Needed: the rubbing weight of a centrifugal brake that keeps a clockwork figure at an even pace. Four work together, two side by side on each of two opposite pins.

From the governor's axis:
- The pins are 1.3 mm in diameter, at 3.85 mm radius. Each has 3.3 mm of free length for its two weights.
- The carrier's hub has 1.6 mm radius.
- The fixed steel cup has 6.0 mm inside radius.

Behaviour:
- The shaft always turns the same way, normally at 27 turns a second.
- At that speed the four should brake about 0.15 N·mm.
- Friction is around 0.3, but dry and variable. The brake must never jam.
- Each weight must be free to swing from the hub out to the cup.

Yearly need: 120,000.

Jamming decides the shape. The weight touches the cup 90° from its pin. If it trails the pin, friction helps to lift it off: the cup's force has a lever of 3.85 + 0.3 × 6 = 5.65 mm. If it led the pin, the lever would be 3.85 − 6 × friction, which reaches zero at 0.64, and the brake would lock. So most of the 161° arc lies behind the pin.

Brass is heavy and rubs well on steel. From 1.85 to 5.7 mm radius and 1.5 mm thick, a weight has 0.5 g. At 27 turns a second it pulls with 0.04 N and presses with about 0.02 N. Four of them brake 4 × 0.3 × 0.021 × 6 = 0.15 N·mm.

Midway in its swing, the outer edge is 0.3 mm clear of the cup. The arc leaves 19° to the opposite weight. Blanks are pierced and stamped; the 1.4 mm hole is close to the sheet's thickness, which a punch can stand.

CAD program (FreeCAD, mm):

```python
"""Flyweight. It trails behind its pin, so that the cup's friction lifts it and can't wedge it."""

import math
import FreeCAD as App
import Part
from FreeCAD import Vector

PLAY = 0.1


def polar(distance, angle):
    return Vector(distance * math.cos(math.radians(angle)), distance * math.sin(math.radians(angle)), 0)


WEIGHT_IN, WEIGHT_OUT, WEIGHT_T, WEIGHT_ARC, WEIGHT_PIN, WEIGHT_PIN_D = 1.85, 5.7, 1.5, (-128, 33), 3.85, 1.3

start, end = WEIGHT_ARC
middle = (start + end) / 2
profile = Part.Wire([
    Part.Arc(polar(WEIGHT_OUT, start), polar(WEIGHT_OUT, middle), polar(WEIGHT_OUT, end)).toShape(),
    Part.LineSegment(polar(WEIGHT_OUT, end), polar(WEIGHT_IN, end)).toShape(),
    Part.Arc(polar(WEIGHT_IN, end), polar(WEIGHT_IN, middle), polar(WEIGHT_IN, start)).toShape(),
    Part.LineSegment(polar(WEIGHT_IN, start), polar(WEIGHT_OUT, start)).toShape(),
])
weight = Part.Face(profile).extrude(Vector(0, 0, WEIGHT_T))
weight = weight.makeFillet(0.8, [e for e in weight.Edges if e.BoundBox.ZLength > WEIGHT_T / 2])
weight = weight.cut(Part.makeCylinder((WEIGHT_PIN_D + PLAY) / 2, WEIGHT_T, Vector(WEIGHT_PIN, 0, 0)))

result = weight
Part.show(result)
```
